Up to 2.5 N m of holding torque pass from the friction disc of a motor's brake through this hub to the shaft, on 10,000 motors a year. Measured forward from the disc's rear face, the shaft's seat, 10.019 to 10.025 mm in diameter, runs from 0.8 to 11.8 mm, with a 3 mm wide key, 10 mm long, that stands 1.2 mm out of it; the disc has a 16 mm square hole with 2 mm corner radii and a boss that ends at 6.5 mm, where a cone 21.5 mm wide at its mouth leads into the square, and must slide freely by 0.25 mm. The hub is pushed into the disc from the front at assembly, out of sight, and a ring with a 31 mm bore surrounds its front end.

A square is simple to mill and to broach, and lets the disc slide while it carries torque. The hub is turned from free-cutting 11SMnPb30, 20 mm across, with a 10 H7 bore that is pressed on the shaft.

The square is 15.9 mm over the flats, 0.1 mm of play in the disc. That play lets the braked shaft rock by about 0.9°; less would risk a disc that sticks. The 20 mm outside cuts the square's corners off, so they stay clear of the radii in the disc.

The square is 7 mm long and ends 1.3 mm past the disc's boss, so the disc can't run onto the round part.

The keyway lies under a corner, with 3.6 mm of metal over its middle and 2.4 mm, the thinnest, between its bottom edges and the flats; under a flat it would be 1.55 mm. The key's side carries 2,500 / 5 = 500 N on 8.4 mm², or 60 MPa.

The model, in FreeCAD:

```python
"""Brake hub. z runs forward from its rear face, which lies 0.8 mm in front of the disc's rear face."""

import FreeCAD as App
import Part
from FreeCAD import Vector

LEAD_IN = 0.5
EDGE = 0.3
DISC_PLAY = 0.1  # across the flats; it lets the braked shaft rock by about 0.9 degrees, and play elsewhere in the brake adds 0.3
HUB_SQUARE = 16
HUB_SQUARE_L = 7
HUB_D = 20
HUB_L = 11
HUB_BORE = 10
KEY_W = 3
KEY_IN_HUB = 1.4


def half_section(corners):
    """What is revolved about z: corners are (diameter, z)."""
    points = [Vector(d / 2, 0, z) for d, z in corners]
    return Part.Face(Part.makePolygon(points + points[:1]))


hub = half_section([(HUB_BORE + 2 * EDGE, 0), (HUB_D - 2 * LEAD_IN, 0), (HUB_D, LEAD_IN), (HUB_D, HUB_L), (HUB_BORE + 2 * LEAD_IN, HUB_L), (HUB_BORE, HUB_L - LEAD_IN), (HUB_BORE, EDGE)]).revolve(Vector(0, 0, 0), Vector(0, 0, 1), 360)

side = HUB_SQUARE - DISC_PLAY
square = Part.makeBox(side, side, HUB_SQUARE_L, Vector(-side / 2, -side / 2, 0))
square.rotate(Vector(0, 0, 0), Vector(0, 0, 1), 45)
hub = hub.cut(Part.makeCylinder(HUB_D, HUB_SQUARE_L).cut(square))

keyway = Part.makeBox(HUB_BORE / 2 + KEY_IN_HUB, KEY_W, HUB_L, Vector(0, -KEY_W / 2, 0))
hub = hub.cut(keyway)

result = hub.removeSplitter()
Part.show(result)
```
